Three slotted photo sensors on the side of a linear module tell its controls where the carriage is, by a flag that the carriage takes through their slots at up to 2.0 m/s. Measured out from the module's middle and up from the machine frame, the carriage's side is 84.5 mm out, with two M5 threads 69 mm up and 50 mm apart along the travel; the sensors' slots reach from 89.5 to 94.5 mm out, open upward at 53 mm and are 9 mm deep. The two limit sensors stand 1,071 mm apart and must trip 2.5 mm beyond each end of the 1,050 mm stroke; the flag bears only its own weight, in dry indoor air, and 400 are made a year.

What the sensors need is an opaque blade of the right width in the middle of their slots. Sheet does that with two bends, so I laser-cut the flag from 0.8 mm DC01 and zinc it against rust.

The blade's width follows from the limits: 1,071 - 1,050 - 2 x 2.5 = 16 mm. Its outer face stands 8 mm from the carriage's side, which leaves 2.2 mm to the slot's inner wall and 2.0 mm to the outer one. The tip is 46 mm up, so it dips 7 mm into the slot and stays 2 mm off its bottom.

The step outward lies at 62 mm, with its underside 8.2 mm above the sensors, so it passes over their inner walls freely. Above it, a foot 70 x 13 mm lies flat on the carriage and takes the two M5 screws in 5.5 mm holes.

CAD program (CadQuery, mm):

```python
"""Flag. The face that lies on the carriage is x = 0."""

import cadquery as cq

CLEAR = {3: 3.4, 4: 4.5, 5: 5.5, 6: 6.6}
FLAG_T, FLAG_R, FLAG_L, FLAG_TOP, FLAG_H = 0.8, 0.5, 70, 76, 13
BLADE_W, BLADE_OUT, BLADE_STEP_Z, BLADE_TIP_Z = 16, 8, 62, 46
FLAG_SCREW_Y, FLAG_SCREW_Z = 25, 69


def pair(u, v):
    return [(-u, v), (u, v)]


def bends(*points):
    """A selector for the edges centred on two points (x, z) at y = 0."""
    first, second = (cq.selectors.NearestToPointSelector((x, 0, z)) for x, z in points)
    return first + second


foot, under, outer = FLAG_TOP - FLAG_H, BLADE_STEP_Z - FLAG_T, FLAG_R + FLAG_T

plate = (
    cq.Workplane("YZ", origin=(0, 0, foot + FLAG_H / 2))
    .rect(FLAG_L, FLAG_H)
    .extrude(-FLAG_T)
    .edges("|X")
    .fillet(FLAG_R)
)
holes = (
    cq.Workplane("YZ")
    .pushPoints(pair(FLAG_SCREW_Y, FLAG_SCREW_Z))
    .circle(CLEAR[5] / 2)
    .extrude(-FLAG_T)
)

blade = (
    cq.Workplane("XZ", origin=(0, BLADE_W / 2, 0))
    .polyline([(0, foot), (-FLAG_T, foot), (-FLAG_T, BLADE_STEP_Z), (-BLADE_OUT, BLADE_STEP_Z),
               (-BLADE_OUT, BLADE_TIP_Z), (FLAG_T - BLADE_OUT, BLADE_TIP_Z), (FLAG_T - BLADE_OUT, under), (0, under)])
    .close()
    .extrude(BLADE_W)
    .edges(bends((-FLAG_T, BLADE_STEP_Z), (FLAG_T - BLADE_OUT, under)))
    .fillet(FLAG_R)
    .edges(bends((-BLADE_OUT, BLADE_STEP_Z), (0, under)))
    .fillet(outer)
    .edges("|X and <Z")
    .fillet(FLAG_R)
)

result = plate.cut(holes).union(blade)
```
